Inside a drone's laser scanner, three upright bulkheads stand on an optical bench, and a heat sink roofs the rear part. One plate on each side ties them into a box and keeps laser and mirror in line. Positions are (x, z) in mm, x forward.

- Bulkheads, 5 thick, centred at x = −71.5, 62.5 and 128.5: M3 threads at z = 44 and 98.
- Heat sink edge, z = 111 to 116, ending at x = 56: M3 threads at x = −62, −10 and 44, z = 113.5.
- The box must go back together in the same place after service.
- Outside, one side carries a circuit board with M3 fixings at x = −58.5 and 8.5, z = 40.5 and 103.5. Both sides carry a 95 g module, fixed at x = 82, z = 46 and 98.
- Leads pass through near (26, 62).
- Load: half the scanner's 4.2 kg on each plate.
- 200 a year; one shape for both sides is preferred.

The plate works in its own plane, where thin sheet is stiff, so 1.5 mm of 5052 is enough for 21 N a side. Laser cutting makes the outline and all screw holes in one go. The front upper corner is cut away where the heat sink ends.

Nine M3 screws pull the plate on, but their 3.4 mm holes cannot locate it. Four 3 mm dowels do that: at z = 71 in the two rear bulkheads, and at x = −36 and 20 in the heat sink. Their holes are reamed through plate and neighbours after the box has been aligned and screwed, so each set stays together.

A fifth dowel, at (128.5, 71), locates the front bulkhead, which carries the mirror: with screws alone, that bulkhead could return up to 0.2 mm off either way. The bench under it keeps it upright. This dowel is 2 x 6, because a pocket in that bulkhead leaves only 4 mm of edge to hold it. Its hole is reamed through plate and bulkhead like the others, so the bulkhead's designer is asked to add a 2 mm hole through that edge at z = 71, on both sides.

Six 4.2 mm holes take pressed-in nuts and standoffs for board and modules, because 1.5 mm of sheet is too thin for a good M3 thread. A 16 mm hole with a grommet passes the leads. Both plates have every hole, so one drawing serves left and right; on one side the board's four stay empty.

CAD program (build123d, mm):

```python
"""Side plate. Lies flat: its x and y are the scanner's x and z."""

from collections import namedtuple
from build123d import *

CLEAR = {2: 2.4, 2.5: 2.9, 3: 3.4, 4: 4.5, 5: 5.5}
PITCH = {2: 0.4, 2.5: 0.45, 3: 0.5, 4: 0.7, 5: 0.8, 6: 1, 8: 1.25}
SINK_D = 6.72
CLINCH_HOLE = 4.2
DOWN = (0, 0, -1)
Bore = namedtuple("Bore", "kind d at way depth blind pitch", defaults=[False, None])  # kind: drill, sink, ream or tap; pitch: if it is not coarse
BENCH_LOW = 24
BENCH_FROM = -74
CHASSIS_TOP = 111
BULKHEAD_T = 5
SHEET_T = 1.5
BULKHEAD_XS = (-74, 60, 126)
SIDE_SCREW_ZS = (44, 98)
SINK_TO = 56
SINK_BASE = 5
SINK_SIDE_SCREWS = (-62, -10, 44)
POD_BOARD_AT = (-25, 72)
POD_BOARD_HOLES = (33.5, 31.5)
MODULE_EARS = 26
COMPUTER_AT = (82, 72)
CABLE_PORT = (26, 62, 16)
DOWEL, SINK_DOWELS, SIDE_DOWEL_Z = (3, 8), (-36, 20), 71
FRONT_DOWEL = (2, 6)  # a pocket in the front bulkhead leaves only 4 of edge to hold it


def corners(x, y):
    return [(x, y), (-x, y), (-x, -y), (x, -y)]


def outline(points):
    """A face through (x, y) or (x, y, corner radius) points."""
    if sum(a[0] * b[1] - a[1] * b[0] for a, b in zip(points, [*points[1:], points[0]])) < 0:
        points = points[::-1]
    face = Face(Wire.make_polygon([p[:2] for p in points]))
    for x, y, radius in (p for p in points if len(p) == 3 and p[2] > 0):
        face = face.fillet_2d(radius, [min(face.vertices(), key=lambda v: (v.X - x) ** 2 + (v.Y - y) ** 2)])
    return face


def rod(d, start, way, length):
    return Solid.make_cylinder(d / 2, length, Plane(start, z_dir=way))


def cutters(holes):
    """What a list of holes takes away. Under a blind thread the tap drill goes three pitches deeper."""
    out = []
    for h in holes:
        out.append(rod(h.d, Vector(h.at) - Vector(h.way) * 0.2, h.way, h.depth + (0.2 if h.blind else 0.4)))
        if h.kind == "sink":
            out.append(Solid.make_cone(SINK_D / 2, h.d / 2, (SINK_D - h.d) / 2, Plane(h.at, z_dir=h.way)))
        if h.blind and h.kind == "tap":
            out.append(rod(h.d - PITCH[h.d], h.at, h.way, h.depth + 3 * PITCH[h.d]))
    return out


def side_screw_spots():
    return [*((x + BULKHEAD_T / 2, z) for x in BULKHEAD_XS for z in SIDE_SCREW_ZS), *((x, CHASSIS_TOP + SINK_BASE / 2) for x in SINK_SIDE_SCREWS)]


def side_dowel_spots():
    return [*((x + BULKHEAD_T / 2, SIDE_DOWEL_Z) for x in BULKHEAD_XS[:2]), *((x, CHASSIS_TOP + SINK_BASE / 2) for x in SINK_DOWELS)]


def side_plate_holes():
    spot = (BULKHEAD_XS[2] + BULKHEAD_T / 2, SIDE_DOWEL_Z, SHEET_T)  # in the front bulkhead
    return [*(Bore("ream", DOWEL[0] + 0.01, (*p, SHEET_T), DOWN, SHEET_T) for p in side_dowel_spots()), Bore("ream", FRONT_DOWEL[0] + 0.01, spot, DOWN, SHEET_T)]


def pod_board_spots():
    return [(POD_BOARD_AT[0] + x, POD_BOARD_AT[1] + z) for x, z in corners(*POD_BOARD_HOLES)]


def module_spots():
    return [(COMPUTER_AT[0], COMPUTER_AT[1] + s * MODULE_EARS) for s in (1, -1)]


front, top = BULKHEAD_XS[2] + BULKHEAD_T + 2, CHASSIS_TOP + SINK_BASE + 2
with BuildPart() as plate:
    with BuildSketch():
        add(outline([(BENCH_FROM - 2, BENCH_LOW + 2, 2), (front, BENCH_LOW + 2, 2), (front, CHASSIS_TOP, 2), (SINK_TO, CHASSIS_TOP, 2), (SINK_TO - 4, top, 2), (BENCH_FROM - 2, top, 2)]))
        with Locations(*side_screw_spots()):
            Circle(CLEAR[3] / 2, mode=Mode.SUBTRACT)
        with Locations(CABLE_PORT[:2]):
            Circle(CABLE_PORT[2] / 2, mode=Mode.SUBTRACT)
        with Locations(*pod_board_spots(), *module_spots()):
            Circle(CLINCH_HOLE / 2, mode=Mode.SUBTRACT)
    extrude(amount=SHEET_T)
    add(cutters(side_plate_holes()), mode=Mode.SUBTRACT)

result = plate.part
```
